Two damper blades in a fan's outlet must turn together. A hand lever on the upper shaft moves a link, and this part turns the lower shaft from that link.

- The shaft is 16 mm thick and ends 16 mm outside the duct's wall.
- The link is as long as the shafts are apart, 140 mm. On the hand lever it is pinned 55 mm from the shaft, and both blades must turn by the same angle.
- The pin is a shoulder screw with an M8 thread. Its nut, 8 mm high, sits on the side toward the duct and must clear the wall.
- The blades turn through 90 degrees, and the linkage may not reach a dead point.
- If the lower blade sticks, 100 N on the 110 mm hand lever puts 11 N m on this part.
- Indoors, set a few times a year.
- 60 a year.

Equal angles need a parallelogram, so the pin's hole lies 55 mm from the shaft's, as on the hand lever. The part is then a flat arm with two holes, laser cut from 4 mm S235.

The arm is 24 mm wide with round ends. The shaft's hole of 16.2 mm leaves 3.9 on each side, and that is the weakest section: 4 x (24³ - 16.2³) / (6 x 24) = 266 mm³, so 11 N m cause 41 N/mm². The pin's hole is 8.2 mm.

It is welded on flush with the shaft's end, which leaves 12 mm to the duct's wall for the nut. It is set to swing 45 degrees to each side of square to the link. The link's lever arm is then never less than 55 x cos 45° = 39 mm, far from a dead point.

A weld needs no key or clamp screw that could work loose. Arm and shaft are zinc plated together.

CAD program (OpenSCAD, mm):

```openscad
// Damper crank.

$fn = 96;

WELD_PLAY = 0.2; // of a spigot or tab in the hole that places it for welding
PIVOT_THREAD = 8;
LUG_W = 24;
LUG_T = 4;
DAMPER_SWING = 90;
DAMPER_SHAFT_D = 16;
CRANK_R = 55;
CRANK_PIN = CRANK_R * [cos(DAMPER_SWING / 2), -sin(DAMPER_SWING / 2)];

eps = 0.01;

// A flat bar with round ends, from the origin to a point.
module arm(end, w = LUG_W) {
    hull() {
        circle(d = w);
        translate(end) circle(d = w);
    }
}

module crank() {
    difference() {
        linear_extrude(LUG_T) arm(CRANK_PIN);
        translate([0, 0, -eps])
            cylinder(d = DAMPER_SHAFT_D + WELD_PLAY, h = LUG_T + 2 * eps);
        translate([CRANK_PIN.x, CRANK_PIN.y, -eps])
            cylinder(d = PIVOT_THREAD + 0.2, h = LUG_T + 2 * eps);
    }
}

crank();
```
